Right-hand shell (x < 0) of a dart turret. Datum: bore axis, y from the pan axis, front at -y, in mm.

Seven posts of the left shell, 4.8 across, end at x = -1.2, at (y, z) = (-24, 57), (68, 56), (-75, -29), (-65, 26), (-28, -46), (58, -40), (14, -13.2).

A belt of dart holders runs through along x: tubes 15.1 across, collars 17.4 at y = -15 and 25, a lug 13 deep at y = 3, darts from y = -24 to 36. A sprocket with two stars, 46 across, at y = -9.3 and 21.8, drives it from z = 19.1; its 7 mm front journal needs a bearing at y = -13. The launcher case behind reaches x = -21.1 and has 4 mm pegs at (38, 17), (54, -6) and (47, 30).

The barrel's 32.8 neck, a groove in its 36 mm root, with a key 35.6 wide and 3 high, sits in the front wall at y = -87, and a 16 mm tube ends at y = -58. The yoke's 14 mm trunnion enters at (20, -41) to x = -21; within 19.5 mm of its axis, everywhere below it, and from y = -17 to 4 below z = -29, stay within x = -25. Four pairs of leads rise into the belly at y = 11, within 5 mm of x = 0. The barrel brings 4 N m when leaned on. Make 60,000 yearly.

The shell is also the launcher's frame, so its bearings and seats are moulded in. It is ABS with 1.25 mm walls, parted at x = 0.

The belt's tunnel follows the holders' profile with 0.2 mm round tube and collars. Its roof and ends open out by 2 mm toward the side, so a link arriving at a slant finds its way in. A raised bead stiffens the mouth. Slots in the tunnel let the sprocket reach the belt.

Half of the 7.3 mm sprocket bearing, the seat of the bore tube and three sockets for the case's pegs stand on the side wall. The sockets taper, so they are sized where they hold: 4.2 mm across at the tips of the 4 mm pegs, x = -24.6, which leaves 0.1 mm to each side. Sized to 4.05 mm at x = -50, beyond the side wall, they would be 4.6 mm across at the tips, and the launcher could shift by 0.3 mm. A flared port ahead of the tunnel guides in a dart that stands off centre. The front wall holds the barrel's neck in a half bore with a notch for its key, and the closed shells share the bending.

The trunnion turns in a 14.35 mm bore. Seven bosses have wells for screws from this side; a web ties the last to the tunnel's floor. The openings for the leads and the launcher have edges leaning 3.2°, which spares slides.

The model, in build123d:

```python
"""Turret right."""

from functools import cache
from math import atan2, cos, degrees, pi, radians, sin, tan
from build123d import *

def polar(radius, angle, about=(0, 0)):
    return about[0] + radius * cos(radians(angle)), about[1] + radius * sin(radians(angle))


WALL = 1.25
ETCH = 0.35
DRAFT = 1.0
FINE_DRAFT = 0.6
SHUT_OFF = 3.2  # lean of a window's edge, where the halves of the mould shut on each other
CORNER = 0.6  # radius at the foot of the walls, ribs and bosses inside a shell: half a wall
PILOT = 2.05
CLEAR = 2.9
POST, WELL, WELL_BOSS, WELL_FLOOR, NEST = 4.8, 5.5, 8.0, 2.0, 1.2  # a post nests in the end of the well that is screwed to it
YOKE_TILT = (20, 31)
TRUNNION = 14
BORE_HEIGHT = 72
TILT = (YOKE_TILT[0], YOKE_TILT[1] - BORE_HEIGHT)
TURRET = [  # outline, half width
    ([(-38, -20, 6, 6), (56, -20, 5, 5), (64, -6, 4, 4), (64, 36, 6, 8), (56, 52, 13, 9), (-30, 50, 8, 9), (-38, 38)], 38),  # body
    ([(-43, -17, 3, 3), (53, -17, 3, 3), (53, 24, 3, 3), (-43, 24, 3, 3)], 44),  # window panel
    ([(-75, -20, 14, 14), (-60, -33, 12, 12), (-32, -40), (-10, -22), (-10, 40, 8, 10), (-34, 47, 9, 10), (-44, 45, 14, 16), (-75, 21, 15, 14)], 36),  # mask
    ([(-65, -12, 2, 2), (-30, -15), (-30, 21, 3, 3), (-65, 18, 14, 9)], 39),  # cheek plates
    ([(-48, -34), (-34, -53, 2, 2), (4, -59, 2, 2), (30, -58, 2, 2), (64, -49, 3, 3), (88, -28, 3, 3), (88, 0), (-48, 0)], 24.5),  # belly
    ([(36, -30, 3, 3), (88, -30, 3, 3), (98.5, -14, 3, 3), (98.5, 40, 3, 3), (90, 49, 3, 3), (36, 50)], 33),  # tail, its back
    ([(-47, 38), (30, 38), (30, 58, 1, 1), (22, 68, 1, 1), (-33, 64, 1, 1), (-47, 44)], 10),  # crest
    ([(20, 38), (74, 44), (86, 62, 1, 1), (64, 64, 1, 1), (20, 59)], 8),  # rear fin
    ([(-81, 12), (-46, 12), (-46, 36, 1, 1), (-68, 33, 1, 1), (-81, 17)], 9),  # sight
    ([(-92, -14), (-81, -34, 1, 1), (-44, -45), (-44, -14)], 10),  # chin
    ([(-77, -11, 2, 2), (-50, -11), (-50, 14, 2, 2), (-77, 12, 2, 2)], 27),  # mantlet blocks
    ([(-76, -4, 1, 1), (-46, -4), (-46, 7, 1, 1), (-76, 6, 4, 5)], 36.5),  # mantlet bars
    ([(-24, 30), (38, 30, 2, 2), (32, 53.5, 13.5, 8.5), (-22, 52.5, 3, 3)], 39.5)]  # roof plates
TAIL_PANEL = [(52, -44), (62, -45), (78, -32), (56, -33)]
CHIN_SLOT, CHIN_PITCH = [(-69.5, -31), (-67.5, -36), (-65, -37), (-67, -32)], (6.5, -2)
CREST_PANEL, FIN_PANEL = [(-12, 59.5), (12, 61), (12, 65.5), (-12, 64)], [(38, 54.5), (58, 55.5), (60, 61.5), (38, 59.5)]
ROOF_PANEL = [(-14, 42.5), (28, 42.5), (22, 50), (-9, 50)]
STUDS, STUD_D, STUD_HALF = [((y, -15), (y - 3, -24)) for y in (-33, -21)], 6.5, 39  # under the window panel
MANTLET_R, MANTLET_Y, MANTLET_RECESS = 21.5, (-87, -68), 37.8  # the recess takes the barrel's root
TURRET_SCREWS = [(-24, 57), (68, 56), (-75, -29), (-65, 26), (-28, -46), (58, -40), (14, -13.2)]
BARREL_NECK = 16.4
BARREL_ROOT_R = 18
BARREL_KEY = 3
BORE_TUBE, BORE_TUBE_WALL, BORE_TUBE_Y = 16, 1, (-193, -58)
SECTOR_SHOULDER = 21.5
LINK_PITCH = 20
DART_Y = (-24, 36)
LINK_R = 7.55
LINK_COLLAR_R = 8.7
LINK_COLLAR = 2.5
LINK_Y = (-15, 27.5)
LUG_Y = 3
LUG_DEPTH = 13
WINDOW_Y, WINDOW_FLARE, WINDOW_BEAD = (DART_Y[0] - 3, DART_Y[1] + 3), 2, (1.2, 0.6)  # roof and ends open out from the bore to each mouth
CASE_NOSE = 31
CASE_X = (-21.1, 31.2)
CASE_WALL = 1.3
CASE_PEGS = [(38, 17), (54, -6), (47, 30)]
GUIDE_PLAY = 0.3  # of the sprocket in its split bore
POCKETS = 6
STAR_R = 23
STAR_Y = (-10.8, 20.3)
STAR_W = 3
SPROCKET_JOURNAL = 7
SPROCKET_Z, SPROCKET_BEARINGS = POCKETS * LINK_PITCH / (2 * pi), ((-14.1, -12.5), (CASE_NOSE - 2, CASE_NOSE + CASE_WALL + 0.1))


def point(axis, station, u, v):
    """A point at a station along an axis; u and v are the two other coordinates, in the order x, y, z."""
    return Vector({"x": (station, u, v), "y": (u, station, v), "z": (u, v, station)}[axis])


def oblong(u0, u1, v0, v1, about=(0, 0)):
    return [(about[0] + u, about[1] + v) for u, v in ((u0, v0), (u1, v0), (u1, v1), (u0, v1))]


def centred(width, height, about=(0, 0)):
    return oblong(-width / 2, width / 2, -height / 2, height / 2, about)


def stripe(start, end, width):
    """The outline of a rib or line between two points."""
    angle = degrees(atan2(end[1] - start[1], end[0] - start[0]))
    return [polar(width / 2, angle + turn, at) for at, turn in ((start, -90), (end, -90), (end, 90), (start, 90))]


def grown(outline, by):
    """A polygon with every side moved outward."""
    turn = 1 if sum(a[0] * b[1] - a[1] * b[0] for a, b in zip(outline, outline[1:] + outline[:1])) > 0 else -1
    corners = []
    for a, b, c in zip(outline[-1:] + outline[:-1], outline, outline[1:] + outline[:1]):
        m, n = Vector(b[1] - a[1], a[0] - b[0]).normalized(), Vector(c[1] - b[1], b[0] - c[0]).normalized()
        out = (m + n) * (turn * by / (1 + m.dot(n)))
        corners.append((b[0] + out.X, b[1] + out.Y))
    return corners


def gain(length, draft=FINE_DRAFT):
    return abs(length) * tan(radians(draft))


def lofted(axis, *sections):
    """Flat faces through (station, outline) sections whose sides are parallel."""
    rings = [[point(axis, station, *p) for p in outline] for station, outline in sections]
    sides = [(near[k - 1], near[k], far[k], far[k - 1]) for near, far in zip(rings, rings[1:]) for k in range(len(near))]
    return Solid(Shell([Face(Wire.make_polygon(corners)) for corners in (rings[0], rings[-1], *sides)])).fix()


def tapered(axis, outline, small, big, draft=FINE_DRAFT):
    """A drafted extrusion: the outline lies at station small and grows toward station big."""
    return lofted(axis, (small, outline), (big, grown(outline, gain(big - small, draft))))


def straight(axis, outline, start, end):
    return tapered(axis, outline, start, end, 0)


def peg(axis, centre, d, small, big, draft=FINE_DRAFT):
    """A boss or cored hole: d across at station small, growing toward station big."""
    plane, length = Plane(point(axis, small, *centre), z_dir=point(axis, big - small, 0, 0)), abs(big - small)
    return Solid.make_cone(d / 2, d / 2 + gain(length, draft), length, plane) if draft else Solid.make_cylinder(d / 2, length, plane)


def rod(axis, centre, d, start, end):
    return peg(axis, centre, d, start, end, 0)


def turned(axis, profile, centre=(0, 0)):
    """A body of revolution from (station, radius) corners."""
    section = Face(Wire.make_polygon([point(axis, s, centre[0], centre[1] + r) for s, r in profile]))
    return Solid.revolve(section, 360, Axis(point(axis, 0, *centre), point(axis, 1, 0, 0)))


def beyond(axis, station, way):
    """All that lies past a plane."""
    return straight(axis, centred(700, 700), station, station + way * 300)


def opposite(*bodies):
    """The bodies, and their images on the other side of x = 0."""
    return [*bodies, *(body.mirror(Plane.YZ) for body in bodies)]


def joined(*bodies):
    return bodies[0].fuse(*bodies[1:]).clean() if bodies[1:] else bodies[0]


def faceted(outline, x0, x1, inset=0.0, split_x=None, lean=0.0):
    """A faceted body from x0 to x1. With split_x its rim is drafted away from that plane. lean tips its flat
    sides in as they rise (as they fall, if negative). inset gives the room inside a wall."""
    planes, slope = [], tan(radians(lean))
    for x, way in ((x0, -1), (x1, 1)):
        planes.append((Vector(x, 0, 0), Vector(way, 0, slope)))
        for a, b in zip(outline, outline[1:] + outline[:1]):
            out = Vector(0, b[1] - a[1], a[0] - b[0]).normalized()
            planes.append((Vector(split_x or 0, *a[:2]), out + Vector(0 if split_x is None else way * gain(1, DRAFT), 0, 0)))
            if len(a) > 2:
                p, q = (Vector(x - way * (c[1] * slope + a[3]), *c[:2]) for c in (a, b))
                inner = Vector(0, *a[:2]) - out * a[2]
                normal = (q - p).cross(inner + Vector(x - way * inner.Z * slope, 0, 0) - p)
                planes.append((p, normal if normal.dot(out) > 0 else -normal))
    block = Solid.make_box(600, 600, 600, Plane((-300, -300, -300)))
    for at, normal in planes:
        on_seam = split_x is None and at.Z == 0 and abs(normal.normalized().Z) > 0.999  # for a body left open at z = 0; never so here, as split_x is given
        block = block.split(Plane(at - normal.normalized() * (0 if on_seam else inset), z_dir=normal), Keep.BOTTOM)
    return block


def feet(body, axis, *floors):
    """The inside corners in which walls, ribs and bosses stand on the floors at those stations; not those of low steps or of pilot holes."""
    along, sides, corners = point(axis, 1, 0, 0), {}, ShapeList()
    for face in body.faces():
        for edge in face.edges():
            sides.setdefault(edge, []).append((face, edge))
    for (a, edge), (b, _) in (pair for pair in sides.values() if len(pair) == 2):
        if any(all(abs((edge @ t).dot(along) - floor) < 0.001 for t in (0, 0.3, 0.7)) for floor in floors):
            hollow = a.normal_at(edge @ 0.5).cross(b.normal_at(edge @ 0.5)).dot(edge % 0.5) < -0.7
            tall = max(face.bounding_box().size.dot(along) for face in (a, b)) > 2
            if hollow and tall and not (edge.is_closed and edge.length < pi * PILOT):
                corners.append(edge)
    return corners


def well_boss(axis, centre, joint, root):
    """The boss round a screw well; a post meets it at the station joint."""
    return peg(axis, centre, WELL_BOSS, joint - (NEST if root > joint else -NEST), root)


def well_hole(axis, centre, joint, mouth):
    way, floor = (1, joint + WELL_FLOOR) if mouth > joint else (-1, joint - WELL_FLOOR)
    nest = [(joint - way * 2, 0), (joint - way * 2, POST / 2 + 0.25), (joint, POST / 2 + 0.1), (joint, CLEAR / 2)]
    return turned(axis, [*nest, (floor, CLEAR / 2), (floor, WELL / 2), (mouth, WELL / 2 + gain(mouth - floor)), (mouth, 0)], centre)


@cache
def turret_body(inset=0.0):
    r, (front, back) = MANTLET_R - inset, MANTLET_Y
    mantlet = turned("y", [(front + inset, 0), (front + inset, r - 1.3 + inset / 2), (front + inset + 1.3, r), (back, r + 0.3), (back, 0)])
    studs = [joined(peg("x", end, STUD_D - 2 * inset, STUD_HALF - inset, STUD_HALF - 6, 5), tapered("x", stripe(start, end, STUD_D - 2 * inset - 0.1), STUD_HALF - inset, STUD_HALF - 6, 5))
             for start, end in STUDS]
    return joined(*(faceted(outline, -half, half, inset, 0) for outline, half in TURRET), mantlet, *opposite(*studs))


def belt_window(flare=0.0):
    """The belt's way through the turret: a notch for each collar of a link, and a slot for its lug."""
    front, back, tube, collar = WINDOW_Y[0] - flare, WINDOW_Y[1] + flare, LINK_R + 0.2, LINK_COLLAR_R + 0.2
    edge = [(front, tube)]
    for y in (LINK_Y[0], LINK_Y[1] - LINK_COLLAR):
        start, end = y - 0.8 - flare, y + LINK_COLLAR + 0.8 + flare
        edge += [(start, tube), (start, collar), (end, collar), (end, tube)]
    edge.append((back, tube))
    floor, roof, half = [(y, -z) for y, z in edge], [(y, z + flare) for y, z in edge], 1.1 + flare
    slot = [(LUG_Y - half, -tube), (LUG_Y - half, -LUG_DEPTH - 0.5), (LUG_Y + half, -LUG_DEPTH - 0.5), (LUG_Y + half, -tube)]
    return floor[:5] + slot + floor[5:] + roof[::-1]


def belt_way(way, wall=0.0):
    face = TURRET[1][1]
    return lofted("x", *((way * x, grown(belt_window(flare), wall + gain(x))) for x, flare in ((0, 0), (face, WINDOW_FLARE), (face + 6, WINDOW_FLARE))))


def launcher_gap(way):
    """The launcher's front is the back wall of the belt's tunnel."""
    case = CASE_X[way > 0] + way * 0.1
    return tapered("x", oblong(WINDOW_Y[1] - 1.6 + gain(case, SHUT_OFF), WINDOW_Y[1] + 9, -20, 20), case, -way, SHUT_OFF)


def turret_inlet(way):
    """The leads come in here."""
    return tapered("x", oblong(2, 22, TILT[1] - 22, TILT[1] - 12), way * 6, -way, SHUT_OFF)


def turret_half(way, features):
    """way: 1 for the left shell, -1 for the right."""
    far, case, (front, back), belly, panel = way * 50, CASE_X[way > 0] + way * 0.1, WINDOW_Y, way * TURRET[4][1], TURRET[1][1]
    tunnel = joined(belt_way(way, WALL), tapered("x", oblong(front - 2.6, front, -LINK_COLLAR_R - 0.8, LINK_COLLAR_R + 0.8), 0, far))
    stars = [tapered("x", oblong(y - 1.4, y + STAR_W + 1.4, 0, 20), way * STAR_R, -way) for y in STAR_Y]  # the sprocket reaches the belt through these slots
    tunnel = tunnel.cut(*stars, launcher_gap(way))
    bearing = tapered("x", oblong(SPROCKET_BEARINGS[0][0], SPROCKET_BEARINGS[0][1] - 0.3, LINK_COLLAR_R + 1, SPROCKET_Z + SPROCKET_JOURNAL / 2 + 2), 0, far)
    bearing -= rod("y", (0, SPROCKET_Z), SPROCKET_JOURNAL + GUIDE_PLAY, front, back)
    tip = CASE_X[way > 0] + way * 3.5  # of the case's pegs; their sockets are 4.2 across there
    sockets = [peg("x", at, 7, case, far) - peg("x", at, 4.2 - 2 * gain(far - tip), far, case) for at in CASE_PEGS]
    mouth, bore = BORE_TUBE_Y[1], BORE_TUBE / 2 - BORE_TUBE_WALL
    bulkhead = tapered("x", oblong(mouth - 1.2, mouth + 0.5, -10.5, 10.5), 0, far)  # seats the bore tube
    funnel = turned("y", [(mouth - 2, 0), (mouth - 2, BORE_TUBE / 2 + 0.05), (mouth + 0.05, BORE_TUBE / 2 + 0.05), (mouth + 0.05, bore), (mouth + 1, bore + 1), (mouth + 1, 0)])
    with BuildPart() as port:  # it takes a dart that stands 2.8 off the bore
        for y, half_width, half_height in ((front - 3, bore - 0.3, bore - 0.3), (front + 0.01, bore + 2.2, LINK_R)):
            with BuildSketch(Plane.XZ.offset(-y)):
                Ellipse(half_width, half_height)
        loft()
    bead = straight("x", grown(belt_window(WINDOW_FLARE), gain(panel) + WINDOW_BEAD[0]), way * (panel - 2), way * (panel + WINDOW_BEAD[1]))
    with BuildPart() as room:
        add([turret_body(WALL), beyond("x", 0, -way)])
        add([tunnel, bearing, bulkhead - funnel, *sockets, peg("x", TILT, TRUNNION + 4, way * (SECTOR_SHOULDER + 0.2), belly), *features], mode=Mode.SUBTRACT)
    with BuildPart() as shell:
        add([turret_body(), bead])
        add(room.part, mode=Mode.SUBTRACT)
        add([belt_way(way), rod("x", TILT, TRUNNION + 0.35, way * 18, belly + way), straight("x", TAIL_PANEL, belly - way * ETCH, belly + way)], mode=Mode.SUBTRACT)
        add([straight("x", outline, way * (TURRET[k][1] - ETCH), way * (TURRET[k][1] + 0.1)) for outline, k in (
            (CREST_PANEL, 6), (FIN_PANEL, 7), (CHIN_SLOT, 9), ([(y + CHIN_PITCH[0], z + CHIN_PITCH[1]) for y, z in CHIN_SLOT], 9))], mode=Mode.SUBTRACT)
        add([straight("x", ROOF_PANEL, 0, far) - faceted(TURRET[12][0], ETCH - TURRET[12][1], TURRET[12][1] - ETCH, 0, 0),
             straight("y", centred(2 * BARREL_ROOT_R + 0.4, BARREL_KEY + 0.2), MANTLET_Y[0] - 1, MANTLET_Y[0] + WALL + 1)], mode=Mode.SUBTRACT)
        add([rod("y", (0, 0), 2 * BARREL_NECK + 0.2, MANTLET_Y[0] - 10, MANTLET_Y[0] + WALL + 3), rod("y", (0, 0), MANTLET_RECESS, MANTLET_Y[0] - 10, MANTLET_Y[0]),
             port.part], mode=Mode.SUBTRACT)
        add(turret_inlet(way), mode=Mode.SUBTRACT)
        fillet(feet(shell.part, "x", *(way * (TURRET[k][1] - WALL) for k in (0, 2, 3, 4, 5, 6, 7))), CORNER)
        fillet(feet(shell.part, "x", way * (panel - WALL)).filter_by_position(Axis.Y, front - 5, 0), CORNER)  # the tunnel's front, and the sprocket's bearing
    return shell.part


def tunnel_tie(way, width):
    """Joins the last screw's boss to the floor of the belt's tunnel."""
    y, z = TURRET_SCREWS[-1]
    return tapered("x", oblong(y - width / 2, y + width / 2, z + 2, -LINK_R - 1), way * 0.5, way * 45)


with BuildPart() as shell:
    add(turret_half(-1, [*(well_boss("x", at, -NEST, -45) for at in TURRET_SCREWS), tunnel_tie(-1, WELL)]))
    add([well_hole("x", at, -NEST, -45) for at in TURRET_SCREWS], mode=Mode.SUBTRACT)

result = shell.part
```
